Left of its cast bed, a lathe's deck overhangs by 480 mm. This part props the front of the overhang, holds the end panel, and keeps a hand that comes through the unlocked chip door in front away from a drain under moving slides. Datum: the machine's left front corner at the floor; x right, y back, z up, in mm.
- Bed: left face x 480, M8 threads at y 110, z 180 and 700. Beside the upper one the face is flat from y 70 to 126, where an opening begins.
- Deck: underside z 794; 500 N at the far left.
- End panel: its front flange lies against y 18, with M5 screws at x 16, z 200 and 750. The chip door, 17 kg and 1,280 wide, hangs on this panel, with its hinges at x 0.
- Drain in the deck: x 305–460, y 280–735.
- A suction hose of 38 must pass at x 336, z 404.
- A coolant hose enters beside the bed at y 46, z 700, in a grommet with neck 30 and groove 4.
- Room: x 3–480, y 12–200, z 100–794.
- Oil and chips. 300 a year.

One plate can be both prop and barrier if it stands upright between the chip door and the drain. I cut it from 4 mm S235 by laser and bend it once, into an angle.

The long leg runs from x 5 to the bed and from z 160 up to the deck's underside. The deck rests on its upper edge, so the load acts in the plane of the plate, which is 634 mm high. The short leg, 112 deep, lies against the bed's left face. With 500 N at the far end, and the open chip door's 170 N at most 640 left of its hinges, the plate pulls at the upper screw's height with (500 × 475 + 170 × 1,120)/520 = 820 N. The screw sits 90 behind the plate and only 16 from the end of the bed's flat face, so the short leg pries on it with 820 × 106/16 = 5.4 kN, which an M8 of class 8.8 carries easily. The leg itself bends there with 820 × 90 = 74,000 N mm. Over some 180 mm of its height that gives 74,000/(180 × 4²/6) = 154 N/mm², and S235 yields at 235.

The face is closed except for a hole of 40. That passes the suction hose, but no hand. Four millimetres fit the grommet's groove, and take the end panel's M5 threads without nuts behind the plate. The coolant hose goes through the short leg in a hole of 30.

CAD program (OpenSCAD, mm):

```openscad
// Front outrigger.

$fn = 96;

DECK_Z = 800;
DECK_T = 6;
BLANK_AT = [336, 404];
SUCTION_D = 40;  // way of the suction hose
BED_X0 = 480;
BED_TOP = DECK_Z - DECK_T;

X0 = 5;
Y0 = 18;
Y1 = 130;
Z0 = 160;
T = 4;
BEND_R = 4;  // inside radius

FRONT_RIGGER_SCREWS = [[110, 180], [110, 700]];  // y, z
FRONT_RIGGER_CLEARANCE = 9;  // M8
LEFT_PANEL_FRONT_SCREWS = [[16, 200], [16, 750]];  // x, z
LEFT_PANEL_FRONT_TAP = 5;  // M5

SPRAY_ENTRY = [46, 700];  // y, z
SPRAY_BORE = 22;
GROMMET_RIM = 4;

eps = 0.01;

function arc(centre, r, a0, a1, n = $fn / 4) =
    [for (k = [0:n]) let (a = a0 + (a1 - a0) * k / n) centre + r * [cos(a), sin(a)]];

module angle_profile() {
    bend = [BED_X0 - T - BEND_R, Y0 + T + BEND_R];
    polygon(concat(
        [[X0, Y0]],
        arc(bend, BEND_R + T, -90, 0),
        [[BED_X0, Y1], [BED_X0 - T, Y1]],
        arc(bend, BEND_R, 0, -90),
        [[X0, Y0 + T]]
    ));
}

// Holes through the front leg, at (x, z)
module front_bores(d, spots) {
    for (p = spots)
        translate([p[0], Y0 - eps, p[1]])
            rotate([-90, 0, 0])
                cylinder(d = d, h = T + 2 * eps);
}

// Holes through the leg on the bed, at (y, z)
module side_bores(d, spots) {
    for (p = spots)
        translate([BED_X0 - T - eps, p[0], p[1]])
            rotate([0, 90, 0])
                cylinder(d = d, h = T + 2 * eps);
}

// Props the deck's overhang and the chip door's hinge side, and bars the way from that door to the deck's drain under the moving slides
difference() {
    translate([0, 0, Z0])
        linear_extrude(height = BED_TOP - Z0)
            angle_profile();
    front_bores(SUCTION_D, [BLANK_AT]);
    side_bores(FRONT_RIGGER_CLEARANCE, FRONT_RIGGER_SCREWS);
    front_bores(LEFT_PANEL_FRONT_TAP, LEFT_PANEL_FRONT_SCREWS);
    side_bores(SPRAY_BORE + 2 * GROMMET_RIM, [SPRAY_ENTRY]);
}
```
